Each hinge pivot of a finger exoskeleton needs a threaded anchor, put in from the finger's side, for an M2.5 screw that is 3.5 mm long under its head and tightened to 0.1 N m from outside. It passes a nylon lug and then a 2.8 mm plastic hub on the lug's outer face, both bored 3.5 mm, and the screw must clamp the two together with about 150 N; lugs come 2.8 and 3.2 mm thick, and may be printed 0.25 mm thin. The lug's inner face has a pocket 0.6 mm deep, 7.5 mm across with flats 5.5 mm apart, and nothing may stand out of it toward the finger. Sweat reaches the pivot, which carries 94 N sideways, and the yearly number is 3,200.

Stainless 303 resists sweat less well than 304 but cuts freely, which suits a small part that is turned, tapped and given two milled flats.

The head is 7 mm across and only 0.5 mm thick, so it lies 0.1 mm below the lug's face. Its flats, 5 mm apart, lock in the pocket: the post cannot turn with the screw, even if the press fit has relaxed. The shank is 3.52 mm, a 0.02 mm press in both bores.

Below the head the post is 4.6 mm long. With the thinner lug it ends 0.4 mm short of the screw's head, and with the thicker one 0.8 mm. The screw therefore always pulls on the hub and never bottoms on the post, even when a lug is 0.25 mm thin, and one length serves both lugs. About 0.5 mm of wall remains round the thread: 150 N / 4.8 mm² = 31 MPa.

CAD program (build123d, mm):

```python
"""Pivot post."""

from build123d import *

DIP_LUG = 2.8
BEARING = 2.2
GAP = 0.3  # end play of the part that turns on the hub, to the lug and to the screw's head
BREAK = 0.15
LUG_BORE = 3.5
PRESS = 0.02
POST_D, POST_SHORT = LUG_BORE + PRESS, 0.4  # the post ends at least this far short of the screw's head, so that a thin lug is clamped too
POST_HEAD_D, POST_FLATS, POST_HEAD, POST_SINK = 7, 5, 0.5, 0.6  # the head's two flats key it in its pocket, below the lug's inner face
THREAD = 2.5
SLEEVE_L = BEARING + 2 * GAP
POST_L = DIP_LUG - POST_SINK + SLEEVE_L - POST_SHORT
OVER = 25  # length and height of the box that leaves the head's two flats; well beyond the post
length = POST_L

with BuildPart() as post:
    with BuildSketch(Plane.XZ):
        r, head = POST_D / 2, POST_HEAD_D / 2
        Polygon((0, -POST_HEAD), (head - BREAK, -POST_HEAD), (head, BREAK - POST_HEAD), (head, 0), (r, 0), (r, length - BREAK), (r - BREAK, length), (0, length), align=None)
    revolve(axis=Axis.Z)
    Box(OVER, POST_FLATS, OVER, mode=Mode.INTERSECT)
    Hole(THREAD / 2)

result = post.part
```
